- Carries a motor's magnet rotor on a hollow steel shaft.
- Datum: a shoulder on the shaft, 37.5 mm in diameter. From there the shaft is 34.95 mm in diameter for 40 mm.
- Rotor: 62 mm bore, 25 mm long. It must sit from 5 to 30 mm from the shoulder, to face its stator.
- Fixed coil heads surround both ends of the rotor, 76.6 mm inside diameter. A fixed wall stands 37.5 mm from the shoulder.
- Torque up to 4.9 Nm in an emergency stop; up to 2,020 rpm.
- Low inertia is wanted, since the brake must stop it.
- Both connections are permanent.
- 10,000 a year.

The hub fills a ring between a 35 mm shaft and a 62 mm rotor, so its material decides its inertia. In aluminium it weighs about 183 g, and in steel it would be over 500 g. I use 7075-T6.

It is turned from bar. The 35 mm bore and the 61.95 mm seat each leave 0.05 mm on the diameter for adhesive. Bonding needs no keyways and, unlike a press fit, puts no strain on the magnets when cold. Aluminium grows more than steel, though: 60 °C warmer, the hub gains about 0.04 mm on the rotor's bore, presses on it through the glue, and pulls at the glue on the shaft. So the adhesive must be a toughened one, and the first bonded rotors must be heated and cooled to see that glue and magnets bear it. The bore is 31 mm long, so 4.9 Nm puts only about 0.08 MPa of shear on the glue at the shaft.

One end stops against the shaft's shoulder. A collar there, 64.95 mm across and 5 mm long, stops the rotor in turn, so both parts find their place without a gauge. The collar stays well inside the coil heads. The seat runs 1 mm past the rotor, and chamfers at both ends of the bore and at the seat's end lead the parts together.

The part in FreeCAD (millimetres):

```python
"""Rotor hub large. The shaft's 37.5 mm shoulder lies at z = -39, and the hub reaches from there up to z = -8."""

import FreeCAD as App
import Part
from FreeCAD import Vector

BOND = 0.05
LEAD_IN = 0.5

seal = (35, 52, 7)
out, band = 84, 14
web, plate = 10, 4
race_wide, hat, spline_wide = 24.4, 3.6, 14
stack, winding = 25, 6
rotor_bore = 62

z_joint = -out - band  # where the next link's port face lies
z_spline = z_joint + web
z_race = z_spline + spline_wide
z_hat = z_race + race_wide
z_gear = z_hat + hat
z_seat = z_gear + plate
z_stack = z_seat + 2 + winding


def turned(profile):
    """A solid of revolution about z from (radius, z) corners."""
    points = [Vector(r, 0, z) for r, z in profile]
    face = Part.Face(Part.makePolygon(points + points[:1]))
    return face.revolve(Vector(0, 0, 0), Vector(0, 0, 1), 360)


bore, seat, start, end = seal[0] / 2, (rotor_bore - BOND) / 2, z_seat + 3, z_stack + stack + 1
rim = seat + 1.5
edge = 0.3

rotor_hub_profile = [
    (bore, start + LEAD_IN), (bore + LEAD_IN, start),
    (rim - edge, start), (rim, start + edge),
    (rim, z_stack), (seat, z_stack),
    (seat, end - LEAD_IN), (seat - LEAD_IN, end),
    (bore + edge, end), (bore, end - edge),
]

result = turned(rotor_hub_profile)
Part.show(result)
```
